Design the front guard of a 385 kg slope mower, which takes knocks from posts and also carries the hood's hinge. With x from the centre plane, y forward from the two mounting faces and z from the ground, those faces look forward at x = ±284, z = 250; two 35 mm guard rails end on the piece at x = ±134.6, y = 105, z = 421; the hood's hinge axis runs at y = 70, z = 454, with lugs around x = ±87.5 that reach it from this piece; and a flat grille, leaning 13° forward at the top, closes the space below. The full weight, 3.8 kN, may bear on the middle of the top between the rails, outdoors, and 300 are made a year.

One bent tube can join all these points without a joint in the tube itself. I choose S235 tube of 34.9 × 2.4 mm, the same diameter as the rails that are coped to it.

The top bar runs level through the rail ends. Its legs splay outward in the grille's leaning plane, down to z = 250, then turn back to the mounting faces. That takes four bends: two of 70 mm radius at the top and two of 53 mm at the elbows, or 2 and 1.5 tube diameters. The tighter elbows leave about 22 mm of straight tube before each end, so it meets its face squarely for welding.

Between the rails the span is 269 mm. A load of 3.8 kN in the middle gives 3,800 × 269 / 4 = 256 N m, and 256,000 / 1,867 = 137 MPa. That stays below yield.

The model, in FreeCAD:

```python
"""Hoop. Here y runs to the rear, and the mounting faces lie at y = FOOT_Y - THICK = -447.94; x and z are the brief's."""

import math
import FreeCAD as App
import Part
from FreeCAD import Vector

THICK = 7.94
TUBE, TUBE_WALL = 34.925, 2.4
HOOP_Y, HOOP_Z, HOOP_LEAN, HOOP_HALF, HOOP_R = -553, 421, 13, 181, 70
FOOT_X, FOOT_Y, FOOT_Z, ELBOW_R = 284, -440, 250, 53


def tan(degrees):
    return math.tan(math.radians(degrees))


def rounded(points, radii):
    """An open line through points, its corners rounded by one radius each."""
    edges = []
    start = points[0]
    for k in range(1, len(points) - 1):
        p, r = points[k], radii[k]
        a, b = (points[k - 1] - p).normalize(), (points[k + 1] - p).normalize()
        half = a.getAngle(b) / 2
        arc_start = p + a * (r / math.tan(half))
        arc_middle = p + (a + b).normalize() * (r / math.sin(half) - r)
        arc_end = p + b * (r / math.tan(half))
        edges.append(Part.LineSegment(start, arc_start).toShape())
        edges.append(Part.Arc(arc_start, arc_middle, arc_end).toShape())
        start = arc_end
    edges.append(Part.LineSegment(start, points[-1]).toShape())
    return Part.Wire(edges)


HOOP_FOOT = Vector(FOOT_X, HOOP_Y + (HOOP_Z - FOOT_Z) * tan(HOOP_LEAN), FOOT_Z)
HOOP_HALF_LINE = [Vector(HOOP_HALF, HOOP_Y, HOOP_Z), HOOP_FOOT, Vector(FOOT_X, FOOT_Y - THICK, FOOT_Z)]
HOOP_LINE = [*(Vector(-p.x, p.y, p.z) for p in reversed(HOOP_HALF_LINE)), *HOOP_HALF_LINE]
HOOP_RADII = [0, ELBOW_R, HOOP_R, HOOP_R, ELBOW_R, 0]

path = rounded(HOOP_LINE, HOOP_RADII)


def rod(radius):
    """A solid round bar along the path."""
    circle = Part.Circle(HOOP_LINE[0], HOOP_LINE[1] - HOOP_LINE[0], radius)
    return path.makePipeShell([Part.Wire([circle.toShape()])], True, False)


result = rod(TUBE / 2).cut(rod(TUBE / 2 - TUBE_WALL))
Part.show(result)
```
